Two of these side members, one each side of the wheels, make the frame of a two-wheel bogie under a heavy rail cart. The yearly need is 144.

Measured from the bogie's pivot:
- A cross tube with 150 mm ends lies on the pivot. A tie with 25 mm ends lies 135 mm below it.
- Bearing housings with 240 mm spigots sit 400 mm each side, at pivot height. Their flanges are 292 mm across, with four M12 bolts on a 266 mm circle.
- Axles are 120 mm thick where they pass this part. Wheels are already pressed on, so axles must enter sideways, from below.
- A beam 190 mm long along the track lies above the pivot, its underside 120 mm up. The bogie must rock at least 1° and be stopped before 2°.
- M10 × 1 grease ports: 170 mm each side, 180 mm up.
- Load: 170 kN down at the pivot, half at each axle.
- Room: 690 mm each side, 240 mm up, 200 mm down.

The plate is a short beam loaded in the middle: 85 kN × 0.4 m = 34 kN m. It is flame-cut from 40 mm S355 and welded to tube and tie; then the housing bores are machined so that both cheeks line up.

Slots 130 mm wide run from the bores out through the lower edge and pass the 120 mm axles. The housings then fill the 240 mm bores and lock the wheelset in. Faces 304 mm across, cut 2 mm deep, give the housing flanges a true seat.

Over the pivot, the top edge drops to a waist 117.5 mm high. The 2.5 mm gap to the beam lets the bogie rock 1.48° each way before they meet. This is also the weakest section. With tube and tie holes counted as empty, the stress is about 97 MPa.

Outside the waist the plate rises to 220 mm, which leaves 100 mm of steel over each bore. Four 8 mm holes hold the plate on the milling table.

The model, in FreeCAD:

```python
"""Bogie cheek."""

import math
import FreeCAD as App
import Part
from FreeCAD import Vector

RAIL_TOP, CLEARANCE = 25, 40
BOTTOM_T = 20
WEB_H = 495
BOTTOM_Z = RAIL_TOP + CLEARANCE
WEB_Z = BOTTOM_Z + BOTTOM_T
TOP_Z = WEB_Z + WEB_H
WHEEL_D = 500
HOLD_D = 8
AXLE_Z = RAIL_TOP + WHEEL_D / 2
WHEELBASE = 800  # the pivot lies midway between the axles, at their height
CHEEK_T = 40
CHEEK_HALF = 580
CHEEK_LOW = -180
CHEEK_TOP = 220
AXLE_SLOT = 130
SPOT_D, SPOT_DEPTH = 304, 2  # faced for the housings' flanges
CHEEK_HOLDS = [(x, y) for x in (-170, 170) for y in (-120, 60)]
HOUSING_D = 240
CAP_PCD = 266
HOSE_X = 170
HOSE_Y = 180
TUBE_END_D = 150
TUBE_FIT = TUBE_END_D + 0.1
TIE_Y = -135
TIE_HOLE_D = 25
SPRING_H = 16.2
SPRING_COUNT = 5
SPRING_SET = 0.5
SHIM_T = 2
THIN_SHIM_T = 0.5
IDLE_PACK = (THIN_SHIM_T, SHIM_T, SHIM_T)
STACK_FREE = SPRING_COUNT * SPRING_H
STACK_L = STACK_FREE - SPRING_SET
SPRING_SEAT_T = 40
SPRING_FACE_DEPTH = 6
SPRING_SEAT_Y = TOP_Z - AXLE_Z - SPRING_SEAT_T
SPRING_FACE_Y = SPRING_SEAT_Y + SPRING_FACE_DEPTH
MANDREL_COLLAR_T = 6
BOLSTER_T = 60
BOLSTER_TOP = SPRING_FACE_Y - STACK_L - MANDREL_COLLAR_T - sum(IDLE_PACK)
BOLSTER_UNDER = BOLSTER_TOP - BOLSTER_T
WAIST_X, WAIST_GAP = 125, 2.5  # the cheeks' waists meet the bolster and end the rocking
WAIST_Y = BOLSTER_UNDER - WAIST_GAP


def polar(radius, degrees):
    return radius * math.cos(math.radians(degrees)), radius * math.sin(math.radians(degrees))


def pair(across):
    return [(-across / 2, 0), (across / 2, 0)]


def ring(pcd, count, turn):
    return [polar(pcd / 2, turn + k * 360 / count) for k in range(count)]


def about(centre, points):
    return [(centre[0] + x, centre[1] + y) for x, y in points]


CAP_BOLTS = ring(CAP_PCD, 4, 45)
HOSE_PORTS = about((0, HOSE_Y), pair(2 * HOSE_X))


def bore(x, y, d, depth=CHEEK_T):
    """A cutter down from the top face, its seam towards -y, where the axle slots open."""
    cutter = Part.makeCylinder(d / 2, depth, Vector(x, y, CHEEK_T - depth))
    return cutter.rotated(Vector(x, y, 0), Vector(0, 0, 1), -90)


def make_bogie_cheek():
    """Origin on the pivot. The axles rise through the slots; the bearing housings then fill the bores."""
    half = [(CHEEK_HALF - 45, CHEEK_LOW), (CHEEK_HALF, CHEEK_LOW + 45), (CHEEK_HALF, CHEEK_TOP - 100), (CHEEK_HALF - 100, CHEEK_TOP), (WAIST_X + 25, CHEEK_TOP), (WAIST_X, WAIST_Y)]
    points = [Vector(x, y, 0) for x, y in half + [(-x, y) for x, y in reversed(half)]]
    outline = Part.Face(Part.makePolygon(points + points[:1]))
    cheek = outline.extrude(Vector(0, 0, CHEEK_T))
    waist = [e for e in cheek.Edges if abs(abs(e.CenterOfMass.x) - WAIST_X) < 1]
    cheek = cheek.makeFillet(20, waist)

    cutters = [bore(0, 0, TUBE_FIT)]
    for x, y in pair(WHEELBASE):
        cutters.append(bore(x, y, HOUSING_D))
        cutters.append(Part.makeBox(AXLE_SLOT, HOUSING_D, CHEEK_T, Vector(x - AXLE_SLOT / 2, y - HOUSING_D, 0)))
        cutters += [bore(bx, by, 12) for bx, by in about((x, y), CAP_BOLTS)]
    for places, d in ((CHEEK_HOLDS, HOLD_D), ([(0, TIE_Y)], TIE_HOLE_D), (HOSE_PORTS, 10)):  # the ports are M10 x 1
        cutters += [bore(x, y, d) for x, y in places]
    cheek = cheek.cut(cutters)

    spots = [bore(x, y, SPOT_D, SPOT_DEPTH) for x, y in pair(WHEELBASE)]
    return cheek.cut(spots).removeSplitter()


result = make_bogie_cheek()
Part.show(result)
```
